- Turns a beer tap's valve; a hand grip is screwed on top.
- Datum: the valve's axis is x, with x = 0 in the middle of the tap; z is up with the tap shut, and the tap's front faces -y.
- Swing: 70° forward from upright, with a firm stop at both ends.
- Bearing in the tap's shell: bore 11.9 mm, out to x 23.5, where a boss of 9.5 mm radius ends. The shell parts at the axis's height: only its lower half bears, and the lever is laid in from above together with the valve. The upper half comes down with the dispenser's lid and stays 0.8 mm off the journal.
- Below the bore, from x 8.3 to 18.3, the shell has a slot with upright walls, 9.25 mm apart at the axis and drawing in 1° a side, and a round floor of 8 mm radius about the axis. The walls begin only at x 11.4. It may serve as stop and keep the lever from pulling out.
- Valve shank: 8.6 mm across with a flat 3.2 mm above the axis when the tap is shut, tapering 1.2° a side, from x 8.3 to 27.5.
- Grip: 3/8-16 stud, 19 mm deep, upright at x 42, from z 62.5; the grip ends at z 120.
- Worst load: 40 N at the grip's top against a stop.
- Wet hands, bright finish, 30,000 a year.

40 N at 120 mm puts 4.8 N·m on a stop only about 5 mm from the axis: nearly 1 kN. That rules out plain plastic, so the lever is a zinc die casting, tapped and chrome plated.

The stop is a wedge-shaped lug under the journal. Its two flanks are 70° apart, so one stands upright at each end of the swing and meets the slot's upright wall flat. The lug reaches farther from the axis than the bearing's bore, and the slot's closed end keeps the lever in.

The journal is 11.6 mm across. Outside it a 19 mm hub carries the stem at x 42, clear of the tap's barrel for the fingers. A tapered bore with a flat fits the valve's shank in one position only.

The stem is cored from above to keep the walls even and give the tap drill its start. At its waist, z 19, it is 12.4 mm across and sees about 23 MPa, a small part of what zinc bears.

CAD program (CadQuery, mm):

```python
"""Lever."""

import math
import cadquery as cq

HUB_R, HUB_X, HUB_END, JOURNAL_R = 9.5, 23.5, 49, 5.8
STEM_X = 42
STEM_TOP = 62.5
TAP_OPEN = 70
STOP_X, STOP_END, STOP_Y = 8.3, 18, 4.5  # the lug under the lever's journal, and the walls that it meets
STUD_D = 9.525
STUD_IN = 19
STUD_HOLE = (STUD_D, STUD_IN + 2.5, 8, STUD_IN + 5)
STEM_CORE = (7.7, 56, 1.2)


def peg(d, h, draft):
    """A round boss or hole that narrows from d over h, downward from the stem's top."""
    return cq.Workplane(
        obj=cq.Solid.makeCone(
            d / 2,
            d / 2 - h * math.tan(math.radians(draft)),
            h,
            cq.Vector(STEM_X, 0, STEM_TOP),
            cq.Vector(0, 0, -1),
        )
    )


def tapped(d, length, drill, depth):
    """A blind threaded hole down from the stem's top, with the drill's point."""
    return (
        cq.Workplane("XZ", origin=(STEM_X, 0, STEM_TOP))
        .polyline([
            (0, 0),
            (d / 2, 0),
            (d / 2, -length),
            (drill / 2, -length),
            (drill / 2, -depth),
            (0, -depth - 0.3 * drill),
        ])
        .close()
        .revolve(360, (0, 0, 0), (0, 1, 0))
    )


def key(play, x0, x1):
    """The tapered shank with a flat that joins plug and lever."""
    r, flat = 4.3 + play, 3.2 + play
    half = math.sqrt(r**2 - flat**2)
    return (
        cq.Workplane("YZ", origin=(x0, 0, 0))
        .moveTo(-half, flat)
        .threePointArc((0, -r), (half, flat))
        .close()
        .extrude(x1 - x0, taper=1.2)
    )


def journal(x, less):
    """The section of the journal and its lug at x."""
    flank = STOP_Y - less
    opening = math.radians(TAP_OPEN)
    start = (-flank, 0)
    apex = (-flank, -flank / math.tan(opening / 2))
    end = (flank * math.cos(opening), -flank * math.sin(opening))
    return (
        cq.Sketch()
        .polygon([start, apex, end, start])
        .vertices("<Y")
        .fillet(0.6)
        .reset()
        .circle(JOURNAL_R - less)
        .clean()
        .moved(cq.Location(cq.Vector(0, 0, x)))
    )


hub = (
    cq.Workplane("XY")
    .polyline([
        (STOP_END, 0),
        (STOP_END, JOURNAL_R),
        (HUB_X + 0.3, JOURNAL_R),
        (HUB_X + 0.4, HUB_R),
        (HUB_END - 0.6, HUB_R),
        (HUB_END, 0),
    ])
    .close()
    .revolve(360, (0, 0, 0), (1, 0, 0))
    .edges("%CIRCLE").edges(">>X[-2]").fillet(0.5)
    .edges("%CIRCLE").edges(">X").fillet(1)
)

# one flank of the lug stands upright at each end of the swing
lug = (
    cq.Workplane("YZ")
    .placeSketch(journal(STOP_X, 0.1), journal(STOP_END, 0))
    .loft(ruled=True)
)

stem = (
    cq.Workplane("XZ", origin=(STEM_X, 0, 0))
    .moveTo(0, STEM_TOP)
    .lineTo(0, 0)
    .lineTo(6.2, 0)
    .lineTo(6.6, 19)
    .lineTo(6.2, 19.4)
    .threePointArc((6.5, 40), (8.4, STEM_TOP - 0.2))
    .lineTo(7, STEM_TOP)
    .close()
    .revolve(360, (0, 0, 0), (0, 1, 0))
)

result = (
    hub.union(lug)
    .union(stem)
    .cut(key(0.03, STOP_X, HUB_END - 3.5))
    .cut(peg(*STEM_CORE))
    .cut(tapped(*STUD_HOLE))
)
```
